Every contact point in our hoist control is a pair of small tips that meet face to face. One tip design serves all 52 places in a station, fixed and moving, which makes 1,560,000 a year.

Each tip sits in a brass strip 1 mm thick, in a 1.3 mm hole. The narrowest strip is 4 mm wide, with the hole on its centreline and 2.1 mm from its end. Behind the fixed strips there is 0.6 mm of room.

In a normally open block the facing strips stand 4.4 mm apart at rest. The plunger that carries the moving one travels 4.4 mm, and the tips must meet after 3.2 mm. From there a spring presses them together, with about 0.8 N on each pair at the end.

They switch contactor coils, 3 A AC-15 at 230 V, behind a 10 A fuse, for 2 million operations without adjustment. The housing is closed, at -25 to +40 °C.

With only 0.8 N on a pair of tips, the surface must conduct without being scrubbed clean. Bare brass would tarnish and build up resistance, so the tips are fine silver.

The strips are 4.4 mm apart and contact must come after 3.2 mm, which leaves 1.2 mm for two heads, 0.6 mm each. The spring can follow the same 1.2 mm, so it still brings the faces together as the silver burns away. Whether that lasts 2 million operations is to be tested.

The head is 2.8 mm across, which leaves 0.6 mm of brass on each side of the 4 mm strip. Its edge has a 0.2 mm chamfer.

The tip is a rivet, so silver is spent only where it is needed. The 1.3 mm shank fills the hole, and its end is upset behind the strip to 2 mm diameter and 0.4 mm height, inside the 0.6 mm of room.

It is cold headed from soft wire, with no waste. The head takes about 2.7 mm of 1.3 mm wire, a short upset made in two blows.

CAD program (CadQuery, mm):

```python
"""Contact tip."""

import cadquery as cq

STRIP = 1
TIP_D = 2.8
TIP_H = 0.6
TIP_EDGE = 0.2
TIP_SHANK = 1.3
TAIL_D = 2
TAIL_H = 0.4

result = (
    cq.Workplane("XY")
    .circle(TIP_D / 2)
    .extrude(TIP_H)
    .faces(">Z")
    .edges()
    .chamfer(TIP_EDGE)
    .union(cq.Workplane("XY").circle(TIP_SHANK / 2).extrude(-STRIP))
    .union(cq.Workplane("XY", origin=(0, 0, -STRIP)).circle(TAIL_D / 2).extrude(-TAIL_H))
)
```
